On a height gauge, the scriber is held to the jaw by one small clamp that the user moves by hand.

- Jaw: 6.35 mm thick, 12 mm high, 25.8 mm long from its upright to its free end.
- Scriber shank: 6.35 mm thick, 12.7 mm high, lying on top of the jaw or under it. Their ground faces must be squeezed together.
- The shank's inner end stops 0.2 mm from the upright; the scribing edge is 59.7 mm from that end and bears 10 N in any direction.
- An M4 thumbscrew presses from above through a shoe 0.3 mm thick and 5.5 mm wide. The shoe's upturned ends stand 19.7 mm apart and hook over the clamp, 7.1 mm above the face that the shoe presses.
- Sixty newtons on its 12 mm head give 60 × 6/0.57 = 630 N (0.57 mm: pitch and friction).
- With the scriber underneath, 16 mm stays free between shank and plate.
- Oil and chips; 4,000 a year.

Jaw and shank together are 24.7 mm high in either order, so one closed sleeve serves both positions. The screw pushes the stack down while the sleeve's floor pulls it up, which closes the ground faces.

The sleeve is sawn from free-cutting flat bar, 12 × 34 mm in section and 19 mm long. The opening runs straight through, so it can be slotted and broached. Plating keeps off rust.

The opening is 26.5 mm high, which leaves 1.8 mm for the shoe and for slipping the scriber in. At 6.5 mm wide it has only 0.15 mm of play, so its walls keep the shank in line with the jaw when scribing pushes sideways.

An upward 10 N at the edge needs about 10 × 59.7/13 = 46 N from the screw, well within its reach. At 630 N the 2.5 mm floor sees 630 × 9.25/8/(19 × 2.5²/6) = 37 MPa. The roof is 5 mm thick to give the M4 thread seven turns.

The model, in CadQuery:

```python
"""Scriber clamp."""

import cadquery as cq

SLEEVE_W = 19
SLEEVE_T = 12
SLEEVE_H = 34
SLEEVE_FLOOR = 2.5
SLEEVE_R = 1
SLOT_W, SLOT_H = 6.5, 26.5

slot = (
    cq.Workplane("XY")
    .workplane(offset=SLEEVE_FLOOR)
    .rect(SLEEVE_W, SLOT_W)
    .extrude(SLOT_H)
)

sleeve = (
    cq.Workplane("XY")
    .box(SLEEVE_W, SLEEVE_T, SLEEVE_H, centered=(True, True, False))
    .edges("|X")
    .fillet(SLEEVE_R)
    .cut(slot)
    .faces(">Z")
    .workplane(origin=(0, 0, SLEEVE_H))
    .hole(4, SLEEVE_H - SLOT_H)
)

result = sleeve
```
